- Joins a probe's yoke to its sprung foot, so that the yoke can swivel ±10° and keep the probe flat.
- Datum: the yoke beam's face toward the foot. The beam is aluminium, 8 mm thick, with a 6 mm reamed hole; the part must be fast in it.
- The foot holds two flanged plastic bushes of 6 mm bore, each 6 mm long. The first flange begins 1.6 mm from the datum, the second ends at 19.4 mm.
- A 9 mm washer and an M3 screw close the far end. The swivel must stay free with that screw tight.
- At the probe, 45 mm from the datum on the beam's side: 40 N sideways and 15 N upward.
- Water and grit. 800 a year.

All its features are round and on one axis, so it is turned from 303 stainless, which suits both the water and the plastic bushes.

- **Spigot:** 7.8 mm long and 6.06 mm over its knurl, pressed into the beam without coming through.
- **Collar:** 9 mm across and 1.6 mm long. It stops the pressing and sets the gap to the first bush.
- **Journal:** 5.95 mm, to run in the 6 mm bushes. It is 18.1 mm long against 17.8 mm over the flanges. The washer therefore seats on the shaft's end, and 0.3 mm of play stays however tight the screw is.
- **End:** M3, tapped 7 mm deep, so the bending near the first bush meets solid metal.

The middle of the first bush is 4.6 mm past the datum, about 49.6 mm from the load. The two forces make 43 N together, so 2.1 N m on the 5.95 mm journal gives about 102 MPa.

The model, in build123d:

```python
"""Yoke shaft. Its knurled spigot is pressed into the beam up to the collar. The knurl, 0.1 deep, is drawn smooth at its crests."""

from build123d import *

LEAD_IN = 0.3  # chamfer on bores, pins and spigots
PRESS = 0.06
RUN = 0.05  # a running shaft is so much smaller than its bore
PITCH = {2: 0.4, 3: 0.5, 4: 0.7, 5: 0.8, 6: 1}  # ISO metric coarse
RUN_OUT = 3  # pitches of tap drill beyond a blind thread
FOOT_IN = -7
FOOT_OUT = 8.8
YOKE_X = -13.6
YOKE_W = 8
BUSH_BORE = 6
BUSH_T = 1
SHAFT_SPIGOT, SHAFT_COLLAR_D, SHAFT_END_PLAY, SHAFT_THREAD = (6, 7.8), 9, 0.3, 7
SHAFT_COLLAR_L = FOOT_IN - BUSH_T - YOKE_X - YOKE_W / 2
SHAFT_JOURNAL_L = FOOT_OUT - FOOT_IN + 2 * BUSH_T + SHAFT_END_PLAY
CUT = Mode.SUBTRACT


def tapped(d, depth, pitch=None, drilled=None):
    """A blind tapped hole along -z: the thread at its major diameter, and the tap drill beyond it."""
    pitch = pitch or PITCH[d]
    with BuildPart(mode=Mode.PRIVATE) as hole:
        with BuildSketch(Plane.XZ):
            core, end = drilled or (d - pitch, depth + RUN_OUT * pitch)
            Polygon((0, 0), (0, -end), (core / 2, -end), (core / 2, -depth), (d / 2, -depth), (d / 2, 0), align=None)
        revolve(axis=Axis.Z)
    return hole.part


def stepped(start, *steps):
    """Half section of a turned piece: (diameter, length) after (diameter, length) from z = start upward."""
    points, z = [(0, start)], start
    for d, length in steps:
        points += [(d / 2, z), (d / 2, z + length)]
        z += length
    with BuildSketch(Plane.XZ, mode=Mode.PRIVATE) as section:
        Polygon(*points, (0, z), align=None)
    return section.sketch


def rim(builder, d, z):
    """The round edge of that diameter at that height."""
    return [e for e in builder.edges().filter_by(GeomType.CIRCLE) if abs(2 * e.radius - d) < 1e-3 and abs(e.arc_center.Z - z) < 1e-3]


spigot, journal = (SHAFT_SPIGOT[0] + PRESS, SHAFT_SPIGOT[1]), (BUSH_BORE - RUN, SHAFT_JOURNAL_L)
end = SHAFT_COLLAR_L + SHAFT_JOURNAL_L
with BuildPart() as shaft:
    revolve(stepped(-spigot[1], spigot, (SHAFT_COLLAR_D, SHAFT_COLLAR_L), journal), Axis.Z)
    chamfer(rim(shaft, spigot[0], -spigot[1]) + rim(shaft, journal[0], end), LEAD_IN)
    with Locations((0, 0, end)):
        add(tapped(3, SHAFT_THREAD), mode=CUT)

result = shaft.part
```
